Under the base of a robot arm is a hatch through which fitters reach a motor and belt, and this part closes it against dust and a purge of up to 0.1 bar. From the arm's vertical axis, the opening runs from x −126 to 66 mm and y ±61 mm with 24 mm corners; round it lies a recess 5 mm deep, from x −137 to 77 mm and y ±72 mm with 35 mm corners, which has M4 threads at (−131.5, 0), (71.5, 0), (−50, ±66.5) and (30, ±66.5). The base is bolted down on a flat plate, so nothing may stand out of the recess; we need 1,500 a year.

Purge air pushes on about 192 × 122 mm, so 0.01 MPa gives roughly 230 N, or 39 N a screw. Stiffness between the screws matters more than strength, and depth is short.

Steel sheet of 1.5 mm suits both. With M4 button heads 2.2 mm high it fills 3.7 of the 5 mm, which leaves 1.3 mm to the mounting plate. Thicker sheet would eat into that gap.

The outline follows the recess with 0.5 mm of play all round, and six 4.5 mm holes match the threads. The blank is flat, so laser cutting finishes it apart from tumbling and zinc plating. Sealant on the rim closes the joint, which saves a gasket and its height.

The part in build123d (millimetres):

```python
"""Bottom cover."""

import math
from collections import namedtuple
from build123d import *

PEDESTAL_H = 255
DOWEL_PRESS = 0.02
COUNTERSINK = 13.5  # for ISO 10642 M6
Thread = namedtuple("Thread", "pitch core clear head key sink")
M = {3: Thread(0.5, 2.5, 3.4, 5.5, 2.5, 6.2), 4: Thread(0.7, 3.3, 4.5, 7, 3, 8), 5: Thread(0.8, 4.2, 5.5, 8.5, 4, 9.5),
     6: Thread(1, 5, 6.6, 10, 5, 11), 8: Thread(1.25, 6.8, 9, 13, 6, 15), 12: Thread(1.75, 10.2, 13.5, 18, 10, 26)}
Servo = namedtuple("Servo", "watts frame pilot pcd screw screws flange shaft neck out key stator brake length grams")
SERVO_400 = Servo(400, 60, 50, 70, 5, 4, 7, 14, 18.5, 33.5, 5, 66, 30, 120, 1500)
SERVO_100 = Servo(100, 40, 30, 46, 4, 2, 5, 8, 7.5, 15, 3, 44, 24, 86, 550)


def at(way, level, u=0, v=0):
    return Vector({"X": (level, u, v), "Y": (u, level, v), "Z": (u, v, level)}[way[-1]])


def sign(way):
    return -1 if way[0] == "-" else 1


def ring(pcd, count, start=0, about=(0, 0)):
    turns = [math.radians(start + 360 * k / count) for k in range(count)]
    return [(about[0] + pcd / 2 * math.cos(t), about[1] + pcd / 2 * math.sin(t)) for t in turns]


def grid(us, vs):
    return [(u, v) for u in us for v in vs]


def both(value):
    return -value, value


def oblong(u0, u1, v0, v1, r, top=None):
    """A rectangle's corners as circles (u, v, radius); top: another radius for the two upper ones."""
    top = top or r
    return [(u1 - r, v0 + r, r), (u1 - top, v1 - top, top), (u0 + top, v1 - top, top), (u0 + r, v0 + r, r)]


def moved(spots, by):
    return [(s[0] + by[0], s[1] + by[1], *s[2:]) for s in spots]


def grown(circles, by):
    return [(u, v, r + by) for u, v, r in circles]


def wrap(circles):
    """An outline as a band round circles, anticlockwise; a negative radius is a hollow.
    For each circle: centre, radius, the angle of the outward normal where the band arrives, and how far it turns there."""
    normals = [math.atan2(b[1] - a[1], b[0] - a[0]) - math.acos((a[2] - b[2]) / math.dist(a[:2], b[:2])) for a, b in zip(circles, circles[1:] + circles[:1])]
    turns = [(normals[k] - normals[k - 1]) % math.tau - math.tau * (c[2] < 0) for k, c in enumerate(circles)]
    return [(*c, normals[k - 1], turns[k]) for k, c in enumerate(circles)]


def polar(u, v, r, angle):
    return u + r * math.cos(angle), v + r * math.sin(angle)


def outline(circles, way="Z", level=0):
    """The face inside such a band."""
    arcs = [[at(way, level, *polar(u, v, r, a + t * f)) for f in (0, 0.5, 1)] for u, v, r, a, t in wrap(circles)]
    return Face(Wire([edge for a, b in zip(arcs, arcs[1:] + arcs[:1]) for edge in (Edge.make_three_point_arc(*a), Edge.make_line(a[2], b[0]))]))


def rounded(points):
    """Edges through points (u, v); a third number rounds that corner."""
    corners, edges = [Vector(p[:2]) for p in points], []
    last = corners[0]
    for before, here, after, p in zip(corners, corners[1:], corners[2:] + [None], points[1:]):
        if len(p) == 2:
            edges.append(Edge.make_line(last, here))
            last = here
            continue
        back, forth = (before - here).normalized(), (after - here).normalized()
        reach = p[2] / math.tan(math.radians(back.get_angle(forth)) / 2)
        edges += [Edge.make_line(last, here + back * reach), Edge.make_tangent_arc(here + back * reach, -back, here + forth * reach)]
        last = here + forth * reach
    return edges


def turned(profile, way="+Z", u=0, v=0):
    """A closed profile of (radius, level), revolved about the axis through (u, v)."""
    radial = at(way, 0, 1, 0)
    place = Plane(at(way, 0, u, v), x_dir=radial, z_dir=radial.cross(at(way, 1))).location
    return Solid.revolve(Face(Wire(rounded([*profile, profile[0][:2]]))).moved(place), 360, Axis(at(way, 0, u, v), at(way, 1)))


class Holes(namedtuple("Holes", "way level spots kind d depth through", defaults=(False,))):
    """Holes of a kind: "drill", "countersunk", "sink" (flat-bottomed), "ream" or "tap"; blind ones of the last two are drilled deeper."""

    def drilled(self):
        """Diameter and depth of the drill."""
        d, spare = (M[self.d].core, 3 * M[self.d].pitch) if self.kind == "tap" else (round(self.d - (0.2 if self.d < 13 else 0.5), 1), 1.5) if self.kind == "ream" else (self.d, 0)
        return d, self.depth + (0 if self.through else spare)

    def cutters(self):
        d, deep = self.drilled()
        mouth = [(COUNTERSINK / 2, 0), (d / 2, (COUNTERSINK - d) / 2)] if self.kind == "countersunk" else [(self.d / 2, 0)]
        steps = [(0, 0), *mouth, (self.d / 2, self.depth)]
        steps += [(d / 2, self.depth), (d / 2, deep)] if deep > self.depth else []
        steps += [(0, deep + (0 if self.through or self.kind == "sink" else d / 2 * math.tan(math.radians(20))))]
        return [turned([(r, self.level - sign(self.way) * z) for r, z in steps], self.way, *spot) for spot in self.spots]


def cutters(features):
    return [solid for feature in features for solid in feature.cutters()]


def tapped(way, level, spots, m, depth, through=False):
    return Holes(way, level, spots, "tap", m, depth, through)


def motor_ring(servo, about=(0, 0)):
    return ring(servo.pcd, servo.screws, 45, about)


FOOT_BOLTS = grid(both(88), both(88))
FOOT_DOWELS = [(96, -55), (96, 55)]
FOOT_DOWEL = 6
HATCH = oblong(-126, 66, -61, 61, 24)
HATCH_RIM = 11
HATCH_SCREWS = [(-131.5, 0), (71.5, 0), *grid((-50, 30), both(66.5))]
PANEL = oblong(-63, 63, 22, 178, 8, 18)
PANEL_SCREWS = grid(both(58), (40, 100, 160))
BUFFER_X = 56
BUFFER = (16, 80, 15.5)
LEDGE_X, LEDGE_W = BUFFER_X - BUFFER[0] / 2, 51
DECK_PLATE = oblong(-LEDGE_X, LEDGE_X, -LEDGE_W, LEDGE_W, 10.5)
DECK_SCREWS = grid(both(38), both(41))
J3_PLATE = oblong(-49, 49, -35, 35, 10)  # about the motor
J3_PLATE_SCREWS = grid(both(41), both(22))
J5_PLATE = oblong(-27, 27, -35, 35, 8)  # about the motor
J5_PLATE_SCREWS = grid(both(17), both(29))
Plate = namedtuple("Plate", "circles t windows holes", defaults=((), ()))


def through(t, spots, d):
    return Holes("+Z", t, spots, "drill", d, t, True)


def slots(spots, m, along):
    return [[(u + along[0], v + along[1], M[m].clear / 2), (u - along[0], v - along[1], M[m].clear / 2)] for u, v in spots]


PEDESTAL, PEDESTAL_X, SLAB_T, BOARD_T = 275, -20, 20, 12
SIDE_T = 15
PEDESTAL_IN, SIDE_IN, PEDESTAL_UP = PEDESTAL / 2 - BOARD_T, PEDESTAL / 2 - SIDE_T, PEDESTAL_H / 2 - SLAB_T  # half the inside's length, width and height
PEDESTAL_EDGE = SIDE_IN + SIDE_T / 2
WEB_SCREWS = (-76, 0, 76)
SLAB_TO_SIDE, END_TO_SIDE, END_TO_SLAB = both(85), both(92), both(70)
SLAB_SCREWS = grid(SLAB_TO_SIDE, both(PEDESTAL_EDGE))
TABLE_BOLTS = grid(both(95), both(95))  # M12, put in from under the table


def countersunk(t, spots):
    return Holes("+Z", t, spots, "countersunk", M[6].clear, t, True)


def edge_taps(axis, half, spots):
    return [tapped(s + axis, level, spots, 6, 15) for s, level in zip("-+", both(half))]


def pedestal_slab(*holes):
    return Plate(oblong(-PEDESTAL_IN, PEDESTAL_IN, -PEDESTAL / 2, PEDESTAL / 2, 0.5), SLAB_T, (),
                 [countersunk(SLAB_T, SLAB_SCREWS), *edge_taps("X", PEDESTAL_IN, grid(END_TO_SLAB, [SLAB_T / 2])), *holes])


def pedestal_wall(half):
    return oblong(-half, half, -PEDESTAL_UP, PEDESTAL_UP, 0.5)


END_SCREWS = [*grid(both(PEDESTAL_EDGE), END_TO_SIDE), *grid(END_TO_SLAB, both(PEDESTAL_UP + SLAB_T / 2))]
PANEL_T, PLUG_AT, PLUG_SCREWS = 4, (-13, 100), grid(both(16), both(51.5))  # size 16B heavy-duty connector
AIR_INLETS = grid([-45], (150, 124, 98))  # two lines to the forearm, and the purge
BOARD_AT = (31, 131)
BOARD_SCREWS = grid(both(15), both(25))
PACK_AT = (31, 67)
PACK_SCREWS = grid([0], both(30))
PACK_LEADS = (31, 79)
PACK_BUSH = 8
EARTH_AT = (-45, 52)
TOOL_W, TOOL_T, TOOL_REAR, TOOL_TOP, TOOL_UNDER = 34, 10, -31, 4, -8
SPINE_X, SPINE_END = 17, -207
GUSSET_T = 4
GUSSET_SPINE, GUSSET_TOP = grid([SPINE_X + TOOL_T / 2], (-47, -79)), grid((-24, 0), [TOOL_UNDER + TOOL_T / 2])
OPTICS_X = 88
BLOCK_SCREWS = grid([0], (-102, -58))
VALVE_SCREWS = grid([0], (-188, -172))
LIGHT, LIGHT_PLATE_T, LIGHT_SCREWS = (93, 50, 28), 3, ring(74, 4, 45, (OPTICS_X, 0))  # outside, bore, height
LIGHT_LEAD, LIGHT_GRIP = (OPTICS_X + 12, 35), (8, 12)  # where the light's lead leaves it; diameter and height of its cord grip
LIGHT_PLATE_SCREWS = grid([SPINE_X + TOOL_T / 2], both(20))
PLATES = {
    "Pedestal top": pedestal_slab(tapped("+Z", SLAB_T, moved(FOOT_BOLTS, (-PEDESTAL_X, 0)), 12, SLAB_T, True),
                                  Holes("+Z", SLAB_T, moved(FOOT_DOWELS, (-PEDESTAL_X, 0)), "ream", FOOT_DOWEL - DOWEL_PRESS, 8)),
    "Pedestal foot": pedestal_slab(tapped("+Z", SLAB_T, TABLE_BOLTS, 12, SLAB_T, True)),
    "Pedestal side": Plate(pedestal_wall(PEDESTAL_IN), SIDE_T, (), [countersunk(SIDE_T, grid([0], WEB_SCREWS)), *edge_taps("X", PEDESTAL_IN, grid(END_TO_SIDE, [SIDE_T / 2])),
                                                                    *edge_taps("Y", PEDESTAL_UP, grid(SLAB_TO_SIDE, [SIDE_T / 2]))]),
    "Pedestal web": Plate(pedestal_wall(SIDE_IN), BOARD_T, (), edge_taps("X", SIDE_IN, grid(WEB_SCREWS, [BOARD_T / 2]))),
    "Pedestal end": Plate(oblong(-PEDESTAL / 2, PEDESTAL / 2, -PEDESTAL_H / 2, PEDESTAL_H / 2, 0.5), BOARD_T, (), [countersunk(BOARD_T, END_SCREWS)]),
    "Bottom cover": Plate(grown(HATCH, HATCH_RIM - 0.5), 1.5, (), [through(1.5, HATCH_SCREWS, M[4].clear)]),
    "Connector plate": Plate(PANEL, PANEL_T, [moved(oblong(-17.5, 17.5, -43, 43, 2), PLUG_AT)], [
        through(PANEL_T, PANEL_SCREWS, M[4].clear), through(PANEL_T, [PACK_LEADS], PACK_BUSH), tapped("+Z", PANEL_T, [*moved(PLUG_SCREWS, PLUG_AT), EARTH_AT], 4, PANEL_T, True),
        tapped("+Z", PANEL_T, AIR_INLETS, 5, PANEL_T, True), tapped("+Z", PANEL_T, moved(BOARD_SCREWS, BOARD_AT) + moved(PACK_SCREWS, PACK_AT), 3, PANEL_T, True)]),
    "Deck cover": Plate(grown(DECK_PLATE, -0.5), 1.5, (), [through(1.5, DECK_SCREWS, M[4].clear)]),
    "J3 motor plate": Plate(J3_PLATE, 5, slots(J3_PLATE_SCREWS, 5, (0, 2.5)), [through(5, [(0, 0)], SERVO_400.pilot + 0.3), tapped("+Z", 5, motor_ring(SERVO_400), 5, 5, True)]),
    "J5 motor plate": Plate(J5_PLATE, 4, slots(J5_PLATE_SCREWS, 4, (2, 0)), [through(4, [(0, 0)], SERVO_100.pilot + 0.3), tapped("+Z", 4, motor_ring(SERVO_100), 4, 4, True)]),
    "Tool gusset": Plate([(SPINE_X + TOOL_T - 1, -110, 1), (SPINE_X + TOOL_T - 1, TOOL_TOP - 1, 1), (TOOL_REAR + 1, TOOL_TOP - 1, 1), (TOOL_REAR + 2, -58, 2), (-10, -109, 2)],
                         GUSSET_T, (), [through(GUSSET_T, GUSSET_SPINE + GUSSET_TOP, M[4].clear)]),
    "Tool spine": Plate(oblong(-TOOL_W, TOOL_W, SPINE_END, TOOL_UNDER, 0.5), TOOL_T, (), [
        through(TOOL_T, BLOCK_SCREWS, M[5].clear), through(TOOL_T, VALVE_SCREWS, M[4].clear),
        *(tapped(way, y, [(z, TOOL_T / 2) for _, z in GUSSET_SPINE], 4, 9) for way, y in (("-X", -TOOL_W), ("+X", TOOL_W))),
        tapped("-Y", SPINE_END, [(y, TOOL_T / 2) for _, y in LIGHT_PLATE_SCREWS], 4, 9)]),
    "Light plate": Plate([(OPTICS_X, 0, LIGHT[0] / 2 - 2), (SPINE_X + 3, 27, 3), (SPINE_X + 3, -27, 3)], LIGHT_PLATE_T, (), [
        through(LIGHT_PLATE_T, [(OPTICS_X, 0)], LIGHT[1]), through(LIGHT_PLATE_T, [LIGHT_LEAD], LIGHT_GRIP[0] + 1),
        through(LIGHT_PLATE_T, LIGHT_SCREWS, M[3].clear), through(LIGHT_PLATE_T, LIGHT_PLATE_SCREWS, M[4].clear)]),
}
plate = PLATES["Bottom cover"]

with BuildPart() as piece:
    extrude(outline(plate.circles), plate.t, dir=(0, 0, 1))
    if plate.windows:
        extrude([outline(window) for window in plate.windows], plate.t, dir=(0, 0, 1), mode=Mode.SUBTRACT)
    add(cutters(plate.holes), mode=Mode.SUBTRACT)

result = piece.part
```
